- Purpose: hangs a barcode reader beside a rail, so that a vehicle knows its position. 60 a year, one per vehicle.
- Datum: rail centreline and floor; all faces lie square to the rail.
- Carried by: the front edge of a 12 mm shelf, with M6 threads 128 and 158 mm out, 218 mm high.
- Reader: 0.4 kg, 86 to 170 mm out and 114 to 170 mm high, behind the plate. Its M6 threads are 140 mm out, at 128 and 156 mm height.
- A guide roller behind must slide out forwards for service. It reaches 117 mm out at most, between 174 and 198 mm height.
- Braking and rail joints shake it; the reader must keep its aim.
- Dusty, dry hall.

Both the shelf's edge and the reader's face lie in one plane, so a flat plate joins them without a bend that could spoil the aim. I cut it by laser from 6 mm S235 and paint it. For 0.4 kg that is stiff rather than strong.

The main column is 60 mm wide, from 118 to 178 mm out. Its inner edge is set by the guide roller, which passes it with 1 mm left at the roller's outermost setting. So the roller comes out with the reader still in place.

Two bolts 30 mm apart at the top stop the plate from turning, and two more hold the reader. All four are put in from the front, in plain 6.6 mm holes. At the bottom a toe, 34 mm high, reaches in to 85 mm.

The part in CadQuery (millimetres):

```python
"""Reader plate."""

import cadquery as cq

FLAT = 6
PLATE = 12
CLEAR = {3: 3.4, 4: 4.5, 5: 5.5, 6: 6.6, 8: 9, 10: 11, 12: 13.5, 14: 15.5, 16: 16.5}
RAIL_H = 180
RAIL_Z = 20
RAIL_TOP = RAIL_Z + RAIL_H
WING_Z = RAIL_TOP + 12
WING_Y = 200
READER_BOLT_X, READER_SCREW = (128, 158), (140, 128, 156)

plate = (
    cq.Workplane("XZ", origin=(0, -WING_Y, 0))
    .polyline([(85, 78), (178, 78), (178, 233), (118, 233), (118, 112), (85, 112)])
    .close()
    .extrude(FLAT)
    .edges("|Y and (<X or >X or >Z)")
    .fillet(3)
    .edges(cq.selectors.NearestToPointSelector((118, -WING_Y - FLAT / 2, 112)))
    .fillet(4)
)

holes = (
    cq.Workplane("XZ", origin=(0, -WING_Y, 0))
    .pushPoints(
        [(x, WING_Z + PLATE / 2) for x in READER_BOLT_X]
        + [(READER_SCREW[0], z) for z in READER_SCREW[1:]]
    )
    .circle(CLEAR[6] / 2)
    .extrude(FLAT)
)

result = plate.cut(holes)
```
